The motor's rotor, a pack of brake discs and a rear shaft all have to be joined to the end of a table's hollow tilt spindle; lines pass through its 40 mm bore. Taking the spindle's end face as zero and counting away from it: the spindle is 78 mm across, with six M8 threads and one 6 mm dowel on a 60 mm circle; the rotor's face lies at 5 mm, with a 120 mm bore and eight M6 threads on 134 mm; the discs' clamping face lies at 30.4 mm, is 80 mm across and needs twelve M5 screws on 68 mm. The rear shaft centres in a 40 mm bore and must be clocked to the hub. A stator of 156.4 mm bore surrounds the rotor, and a fixed ring of 136 mm bore begins at 19 mm. The motor peaks at 280 N m and the brake slips at about 740; 150 a year.

Brake torque, not motor torque, sizes the joint to the spindle. Six M8 screws of class 12.9 pull with about 29 kN each; at 0.15 friction and 30 mm radius they hold 6 x 29 x 0.15 x 30 = 780 N m, and the dowel backs them up.

The hub is turned from C45 tube. The recess for the spindle and the spigot for the rotor are cut in one chucking, which keeps the rotor centred in its air gap. A flange 152 mm across and 12 mm thick carries the rotor. It clears the stator's bore by 2.2 mm and the fixed ring by 2 mm.

Behind it the body narrows to 80 mm for the discs. The M8 heads sink 14.4 mm into that neck, so the disc face stays flat, and 16 mm of metal remains under them. The M5 threads lie in pairs between them. Two 6 mm holes are reamed right through together with the rear shaft, so its angle is fixed without play.

CAD program (CadQuery, mm):

```python
"""Tilt hub. The spindle's end face lies at z = 37, and distances away from it run towards -z: the rotor's face is at z = 32, the discs' at 6.6."""

import math
import cadquery as cq

DOWN = (0, 0, -1)
PITCH = {5: 0.8}
TAP_DRILL = {5: 4.2}
CLEARANCE = {6: 6.6, 8: 9}
COUNTERBORE = {6: 11, 8: 14.5}
DRILL_POINT = 140
PILOT = 0.02  # off the radius of a spigot that locates
LEAD = 0.5  # lead-in chamfer


def every(step, first=0):
    return [first + step * k for k in range(round(360 / step))]


def polar(r, angle):
    return r * math.cos(math.radians(angle)), r * math.sin(math.radians(angle))


def bolt_circle(r, angles):
    return [polar(r, a) for a in angles]


PISTON_FACE = 4
DISC_T = 0.6
DISC_GAP = 0.1
DISC_BOLT_R = 34
DISC_BOLTS = sorted(every(60, 22) + every(60, 38))
SHIM_T = 0.5  # picked from 0.2 to 0.8 in steps of 0.05, until the released discs run free
DISC_SPACER_T = DISC_T + 2 * DISC_GAP
DISC_Z = PISTON_FACE + DISC_GAP
BORE_R, SHANK_R, SPINDLE_END, HUB_END, HUB_NECK, HUB_BOLT_R, HUB_SEAT = 20, 39, 37, 47, 40, 30, 21
HUB_INSIDE = [(SHANK_R, HUB_END, LEAD), (SHANK_R, SPINDLE_END), (BORE_R, SPINDLE_END, LEAD)]
DISC_DOWEL_R, DISC_DOWELS = 25.5, every(180, 90)  # they clock the rear shaft to the hub
DOWEL_D, DOWEL_DEPTH, DOWEL_LEAD = 6, 10, 0.3
DISC_THREAD, DISC_THREAD_DEPTH = 5, 11

MOTOR_Z0, ROTOR_BORE, ROTOR_Z0 = 20, 60, 32
ROTOR_BOLT_R, ROTOR_BOLTS, ROTOR_SINK = 67, every(45, 22.5), 6.5
TILT_DISC_FACE = DISC_Z + 2 * DISC_T + DISC_SPACER_T
TILT_HUB_FACE = TILT_DISC_FACE + SHIM_T
TILT_HUB = [(BORE_R, TILT_HUB_FACE, LEAD), (HUB_NECK, TILT_HUB_FACE, LEAD), (HUB_NECK, MOTOR_Z0), (76, MOTOR_Z0, LEAD), (76, ROTOR_Z0, LEAD),
            (ROTOR_BORE - PILOT, ROTOR_Z0), (ROTOR_BORE - PILOT, HUB_END, LEAD), *HUB_INSIDE]


def chamfered(corners):
    """A turned outline of (r, z) or (r, z, chamfer) corners, with its chamfers drawn in."""
    points = []
    for before, here, after in zip(corners[-1:] + corners[:-1], corners, corners[1:] + corners[:1]):
        if len(here) == 2:
            points.append(here)
            continue
        for other in (before, after):
            step = here[2] / math.dist(here[:2], other[:2])
            points.append((here[0] + (other[0] - here[0]) * step, here[1] + (other[1] - here[1]) * step))
    return points


def turned(points):
    return cq.Workplane("XZ").polyline(points).close().revolve(360, (0, 0, 0), (0, 1, 0))


def point_length(r):
    return r / math.tan(math.radians(DRILL_POINT / 2))


def face_below(z):
    return cq.Workplane(cq.Plane(origin=(0, 0, z), xDir=(1, 0, 0), normal=DOWN))


hub = turned(chamfered(TILT_HUB))

# Counterbored screw holes to the spindle and to the rotor
hub = (
    hub.copyWorkplane(face_below(TILT_HUB_FACE))
    .pushPoints(bolt_circle(HUB_BOLT_R, every(60)))
    .cboreHole(CLEARANCE[8], COUNTERBORE[8], HUB_SEAT - TILT_HUB_FACE)
)
hub = (
    hub.copyWorkplane(face_below(MOTOR_Z0))
    .pushPoints(bolt_circle(ROTOR_BOLT_R, ROTOR_BOLTS))
    .cboreHole(CLEARANCE[6], COUNTERBORE[6], ROTOR_SINK)
)

# Tapped holes for the discs
thread_r, drill_r = DISC_THREAD / 2, TAP_DRILL[DISC_THREAD] / 2
thread_end = TILT_HUB_FACE + DISC_THREAD_DEPTH
drill_end = thread_end + 2 * PITCH[DISC_THREAD]
tapped = turned([
    (0, TILT_HUB_FACE), (thread_r, TILT_HUB_FACE), (thread_r, thread_end),
    (drill_r, thread_end), (drill_r, drill_end), (0, drill_end + point_length(drill_r)),
]).val()
hub = hub.cut(
    cq.Workplane("XY")
    .pushPoints(bolt_circle(DISC_BOLT_R, DISC_BOLTS))
    .eachpoint(lambda loc: tapped.moved(loc))
)

# Reamed dowel holes: one blind, two through
dowel_r, dowel_end = DOWEL_D / 2, SPINDLE_END - DOWEL_DEPTH
dowel_hole = turned([
    (0, SPINDLE_END), (dowel_r + DOWEL_LEAD, SPINDLE_END), (dowel_r, SPINDLE_END - DOWEL_LEAD),
    (dowel_r, dowel_end), (0, dowel_end - point_length(dowel_r)),
])
hub = hub.cut(dowel_hole.translate((*polar(HUB_BOLT_R, 30), 0)))
hub = (
    hub.copyWorkplane(cq.Workplane("XY", origin=(0, 0, SPINDLE_END)))
    .pushPoints(bolt_circle(DISC_DOWEL_R, DISC_DOWELS))
    .cskHole(DOWEL_D, DOWEL_D + 2 * DOWEL_LEAD, 90)
)

result = hub
```
